- Refrigerant condenses in 44 straight passes through a chiller's fin block. Design the piece that forms two neighbouring passes and joins them at the right-hand end.
- The block has a steel plate at each end, and the plates' outer faces are 270.4 mm apart. Plates and fin collars have 9.52 mm holes. The passes are expanded afterwards to grip them.
- Every hole is 25.4 mm from the next, along a row and also across to the next row. One piece must suit both directions.
- It is pushed in from the right before the block is fitted. In the cabinet, about 50 mm is free beyond that plate.
- On the left, tubes of 7.94 mm outside diameter are brazed 8 mm deep into its open ends. The torch must reach these joints.
- R513A inside, at up to 20 bar, where a pressure switch trips.
- 44,000 are needed a year.

One copper tube bent into a U makes two passes and their link without a joint. The 22 bends save 44 brazed joints, and all the brazing that remains is on the left.

The tube is 9.3 mm with a 0.75 mm wall. A 9.52 mm tube would have no clearance in the 9.52 mm holes and couldn't be pushed in; this one has 0.22 mm. An expander then opens the legs, but not the bend, to an 8.12 mm bore. That would bring them to about 9.57 mm if free, so they grip the holes. The 8.12 mm bore takes the 7.94 mm tubes with 0.09 mm a side for the filler, so the ends need no cups.

The centreline radius is 12.7 mm, half the hole distance. That is tight for this tube, and the outer wall thins to about 0.75 x 12.7 / 17.35 = 0.55 mm. At 20 bar the stress there is 2 x 9.3 / (2 x 0.55) = 17 MPa, which soft copper bears.

The straight legs are 279 mm long once expanded. On the right the bend begins 2.8 mm outside the plate, so only straight tube lies in the holes. On the left both ends stand out 5.8 mm, where the torch reaches them.

Expanding shortens the legs, so a trial must set how much longer than the drawn 279 mm to cut them.

CAD program (FreeCAD, mm):

```python
"""Hairpin."""

from math import radians, sin

import FreeCAD as App
import Part
from FreeCAD import Vector

RIGHT = Vector(1, 0, 0)
FINS = 168
FIN_PITCH = 1.6
FIN_T = 0.15
TUBE_D, TUBE_WALL, TUBE_PITCH, U_TURN = 9.3, 0.75, 25.4, 17  # the legs are expanded later, to grip 9.52 holes
COIL_HALF = ((FINS - 1) * FIN_PITCH + FIN_T) / 2
TUBE_END = 141  # once expanded; the legs are cut longer, by trial

r = TUBE_PITCH / 2
tip = COIL_HALF + U_TURN
bend = tip - r
mid = r * sin(radians(45))

start = Vector(-TUBE_END, 0, 0)
path = Part.Wire([
    Part.makeLine(start, Vector(bend, 0, 0)),
    Part.Arc(Vector(bend, 0, 0), Vector(bend + mid, 0, r - mid), Vector(tip, 0, r)).toShape(),
    Part.Arc(Vector(tip, 0, r), Vector(bend + mid, 0, r + mid), Vector(bend, 0, TUBE_PITCH)).toShape(),
    Part.makeLine(Vector(bend, 0, TUBE_PITCH), Vector(-TUBE_END, 0, TUBE_PITCH)),
])


def bent_rod(radius):
    profile = Part.Wire([Part.makeCircle(radius, start, RIGHT)])
    return path.makePipeShell([profile], True, False)


result = bent_rod(TUBE_D / 2).cut(bent_rod(TUBE_D / 2 - TUBE_WALL))
Part.show(result)
```
